This part joins a hip ball to a back strut and sets the strut's height. Take the datum where its line kinks by 14 degrees. The ball's centre lies 80 mm below, on the lower line, which slants to the rear as it goes down: the centre is 19 mm behind the upper line. Its stud has an M8 thread 12 mm long, and a 12 mm collar that seats 20 mm from the ball's centre.

Above the datum the part slides in a channel 14.2 × 10.2 mm. The strut's lower edge stands 8 to 108 mm above the datum, in steps of 20. A sprung 5.9 mm button, 150 mm up, locks into the channel's front wall and needs 8.7 mm of depth from that wall. A 6 mm dowel, 141 mm up, runs in a window behind the channel and ends the travel.

The hip stop puts 7.5 N m of bending on it. It is worn against sweaty clothing, and every gram counts. We make 200 a year.

Foot and slide are milled as one piece from 6061-T6 and anodised, so there is no joint at the kink to work loose. The slide is 14 × 10 mm, which leaves 0.2 mm of play in the channel. It reaches 164 mm above the kink, so 56 mm stays in the strut at full height.

To save mass, a pocket 10 mm wide and 7 mm deep runs from 14 to 134 mm. It removes about 22 g. The U-shaped section that is left has a modulus of about 87 mm³, so 7.5 N m gives 86 MPa, well under the alloy's 240.

The foot is 18 × 14 mm, to leave a wall round the M8 thread. The thread is 14 mm deep, and its core hole runs on to 45 mm to lighten the foot. Button and dowel holes stand above the pocket, in the full section.

The part in FreeCAD (millimetres):

```python
"""Height bar. The origin is at the kink: the slide above it, the foot below."""

import math
import FreeCAD as App
import Part
from FreeCAD import Vector

CORE = {3: 2.5, 4: 3.3, 5: 4.2, 6: 5, 8: 6.8}  # tap drills
PEG_PRESS = 0.02
STUD_L, STUD_THREAD, STUD_THREAD_L = 20, 8, 12  # M8
STUD_TAP, STUD_DRILL = STUD_THREAD_L + 2, 45  # drilled on, to lighten the foot
KINK = 14
FOOT_L, FOOT_W, FOOT_T = 80, 18, 14  # length from the ball's centre
BAR_L, BAR_W, BAR_T, BAR_PLAY = 164, 14, 10, 0.2
BAR_TAPER = 4
BAR_BLEND = 7
FOOT_SEAM, FOOT_SEAM_DEPTH = 3, 0.6  # under the kink, across the foot's back; foot and slide are one piece
BAR_PEG = 141
BAR_PEG_D = 6
BAR_BUTTON = 150
BAR_POCKET, BAR_POCKET_W, BAR_POCKET_DEPTH = (14, 134), 10, 7  # toward the wearer
DETENT_BORE = 6
DETENT_FLOOR = 8.7
HOUSING_BACK = -(BAR_T + BAR_PLAY) / 2


def tan(degrees):
    return math.tan(math.radians(degrees))


X, Y, Z = Vector(1, 0, 0), Vector(0, 1, 0), Vector(0, 0, 1)
FLIP = App.Placement(Vector(), App.Rotation(X, 180))
KINKED = App.Placement(Vector(0, 0, FOOT_L), App.Rotation(X, KINK))
FOOT_END = KINKED.inverse() * App.Placement(Vector(0, 0, STUD_L), App.Rotation())
FOOT_SEAM_AT = KINKED.inverse().multVec(Vector(0, FOOT_SEAM_DEPTH - FOOT_T / 2, FOOT_L - FOOT_SEAM))


def turned(*corners):
    """A solid of revolution about z through these corners, (diameter, z)."""
    points = [Vector(d / 2, 0, z) for d, z in corners]
    return Part.Face(Part.makePolygon(points + points[:1])).revolve(Vector(), Z, 360)


def drill_point(d):
    return d / 2 / tan(59)


def tapped(d, depth, core_depth):
    """The room of a blind tapped hole that goes down from z = 0, with its drill's point."""
    return turned((0, 0), (d, 0), (d, -depth), (CORE[d], -depth), (CORE[d], -core_depth), (0, -core_depth - drill_point(CORE[d])))


def upright_slot(low, high, width, y):
    r = width / 2
    a, b = Vector(-r, y, low + r), Vector(r, y, low + r)
    c, d = Vector(r, y, high - r), Vector(-r, y, high - r)
    return Part.Face(Part.Wire([
        Part.Arc(a, Vector(0, y, low), b).toShape(),
        Part.LineSegment(b, c).toShape(),
        Part.Arc(c, Vector(0, y, high), d).toShape(),
        Part.LineSegment(d, a).toShape(),
    ]))


def bar_side():
    """Foot and slide, seen from the side."""
    back, front = [], []
    for side, points in ((-1, back), (1, front)):
        end = FOOT_END.multVec(Vector(0, side * FOOT_T / 2, 0))
        corners = [(end.y, end.z), (end.y - end.z * tan(KINK), 0), (side * BAR_T / 2, BAR_TAPER), (side * BAR_T / 2, BAR_L)]
        points.extend(Vector(-FOOT_W / 2, y, z) for y, z in corners)
    return Part.Face(Part.makePolygon(front + back[::-1] + front[:1]))


def edges_across(shape, low, high):
    """The edges along x between these heights."""
    return [e for e in shape.Edges if abs(e.CenterOfMass.x) < 0.001 and low < e.CenterOfMass.z < high]


bar = bar_side().extrude(Vector(FOOT_W, 0, 0))
bar = bar.makeFillet(BAR_BLEND, edges_across(bar, 1, BAR_TAPER + 1))
bar = bar.makeChamfer(1, edges_across(bar, -FOOT_L, -FOOT_L / 2) + edges_across(bar, BAR_L - 1, BAR_L + 1))

for side in (-1, 1):
    x = side * (BAR_W + FOOT_W) / 2
    bar = bar.cut(Part.makeBox(FOOT_W, 2 * FOOT_T, BAR_L, Vector(x - FOOT_W / 2, -FOOT_T, 0)))

bar = bar.cut(Part.makeCylinder((BAR_PEG_D - PEG_PRESS) / 2, 2 * BAR_T, Vector(0, BAR_T, BAR_PEG), -Y))
bar = bar.cut(Part.makeCylinder(DETENT_BORE / 2, DETENT_FLOOR, Vector(0, -HOUSING_BACK, BAR_BUTTON), -Y))
bar = bar.cut(upright_slot(*BAR_POCKET, BAR_POCKET_W, BAR_T / 2).extrude(Vector(0, -BAR_POCKET_DEPTH, 0)))

seam = Part.makeBox(2 * FOOT_W, FOOT_SEAM, FOOT_SEAM, Vector(-FOOT_W, -FOOT_SEAM, 0))
bar = bar.cut(seam.rotated(Vector(), X, 45).translated(FOOT_SEAM_AT))

stud_hole = tapped(STUD_THREAD, STUD_TAP, STUD_DRILL)
bar = bar.cut(stud_hole.transformed((FOOT_END * FLIP).toMatrix()))

result = bar.removeSplitter()
Part.show(result)
```
